- Two of these carry a drone's parachute launcher across an opening in the top frame plate, one at the front and one at the rear.
- Datum: centre of the opening, an octagon 104 mm across flats. The same part, turned by 180°, serves the other side.
- Frame: existing M4 bolts come up through the plate at (±52.3, 52.3), with their nuts on top.
- Launcher: its flat base has M4 threads at (±28, 37), open downward. These lie over the opening.
- Load: the opening shock, 850 N upward on the launcher, shared by both bars.
- Damp air; 60 a year.

Each bar takes 425 N at two screws and passes it to two bolts further out and further back. A flat plate spans that directly. I cut it by laser from 3 mm 7075-T6, then deburr and anodise it.

Across the bar, each screw's 212 N acts 24.3 mm inside its bolt, which makes 5.2 N m. The plate is 30.3 mm wide there, less a 4.5 mm hole. Its modulus is 25.8 x 3² / 6 = 38.7 mm³, and the stress is 133 MPa, well under a third of the alloy's yield.

The outline follows the load: full width between the launcher's screws, then a slanted edge out to each bolt. It ends 7 mm behind the bolts, where it can bear on the frame plate when the pull in front tries to tip it. The launcher's screws enter from below, and their heads hang free in the opening, so the bar lies flat on the plate.

The model, in CadQuery:

```python
"""Parachute bar. Two of these hand the opening shock to the four inner arm bolts."""

import math
import cadquery as cq

ARM_ANGLES = {"front left": 225, "front right": 315, "rear right": 45, "rear left": 135}  # left is -x
ARM_BOLTS = (74, 118)
M4_CLEAR = 4.5
CHUTE_SCREWS = (56, 74)
BAR_T = 3


def both_sides(points):
    """Points on the +x side, then their mirror images: a closed outline."""
    return [*points, *[(-x, *rest) for x, *rest in reversed(points)]]


def pair(x, y=0):
    return [(-x, y), (x, y)]


BAR_BOLT = ARM_BOLTS[0] * math.cos(math.radians(ARM_ANGLES["rear right"]))

x, y = (size / 2 for size in CHUTE_SCREWS)
bar = (
    cq.Workplane("XY")
    .polyline(both_sides([(x + 8, y - 8), (BAR_BOLT + 8, BAR_BOLT - 8), (BAR_BOLT + 8, BAR_BOLT + 7)]))
    .close()
    .extrude(BAR_T)
    .edges("|Z")
    .fillet(5)
    .pushPoints(pair(x, y) + pair(BAR_BOLT, BAR_BOLT))
    .circle(M4_CLEAR / 2)
    .cutBlind(BAR_T)
)

result = bar
```
